- Job: carry 400 A from a turning switch blade to a load terminal, and hold the blade's hinge.
- Datum: the foot's centre line (x = 0), heights from the mounting wall.
- Hinge axis at x 0, height 106, on a journal of 11.9 mm. A copper leaf bears on each side through a 20 mm round pad, pressed with about 260 N.
- Terminal: M12 at x 35, height 74, for flat bars up to 32 mm wide.
- Foot: held between two steel legs 4 mm apart and 26 mm wide, which end at height 84. A pip 3.2 mm across on one leg enters the foot at x -4, height 72.
- In a fault the blade pulls sideways with about 28 N.
- Indoors, greased at the hinge. 18,000 a year.

One flat piece can be terminal, conductor and hinge, with no joint between them, so I stamp it from 4 mm copper ETP and tin it. The thickness fills the gap between the legs.

The lug is 31.5 mm wide: 126 mm² of full section, or 3.2 A/mm² at 400 A. Beside its 13 mm hole 74 mm² remain, but there the current is already passing into the bar bolted on it. The upright is 30 mm wide, so the 20 mm pads land wholly on copper, and its top is rounded at 14 mm. Beside the 12 mm hinge hole only 72 mm² remain, but there the current is already passing into the pads.

Two 3.2 mm rivet holes, at heights 64 and 79.5, fix the foot between the legs. With the pip's hole they stop it from turning when the terminal bolt is tightened. The other corners have 2 mm radii, and tumbling takes off the burrs before tinning.

The part in CadQuery (millimetres):

```python
"""Hinge post."""

import cadquery as cq

RIVET_HOLE = 3.2
PIP_AT = (-4, 72)
PIP_D = 3.2
LUG_W, LUG_HOLE = 31.5, 13
BAR_W, BAR_T, LUG_Y, LUG_X = 30, 4, 74, 35
POST_RIVETS = (64, 79.5)
HINGE_Y, HINGE_HOLE = 106, 12

LUG_LOW, LUG_TOP, LUG_END = LUG_Y - LUG_W / 2, LUG_Y + LUG_W / 2, LUG_X + LUG_W / 2
POST_CORNERS = [(-BAR_W / 2, LUG_LOW), (LUG_END, LUG_LOW), (LUG_END, LUG_TOP), (BAR_W / 2, LUG_TOP),
                (BAR_W / 2, HINGE_Y + BAR_W / 2), (-BAR_W / 2, HINGE_Y + BAR_W / 2)]

result = (
    cq.Workplane("XY")
    .polyline(POST_CORNERS)
    .close()
    .extrude(BAR_T)
    .edges("|Z and (not >Y)")
    .fillet(2)
    .edges("|Z and >Y")
    .fillet(14)
    .faces(">Z")
    .workplane(origin=(0, 0, 0))
    .pushPoints([(LUG_X, LUG_Y)])
    .hole(LUG_HOLE)
    .pushPoints([(0, y) for y in POST_RIVETS])
    .hole(RIVET_HOLE)
    .pushPoints([(0, HINGE_Y)])
    .hole(HINGE_HOLE)
    .pushPoints([PIP_AT])
    .hole(PIP_D)
)
```
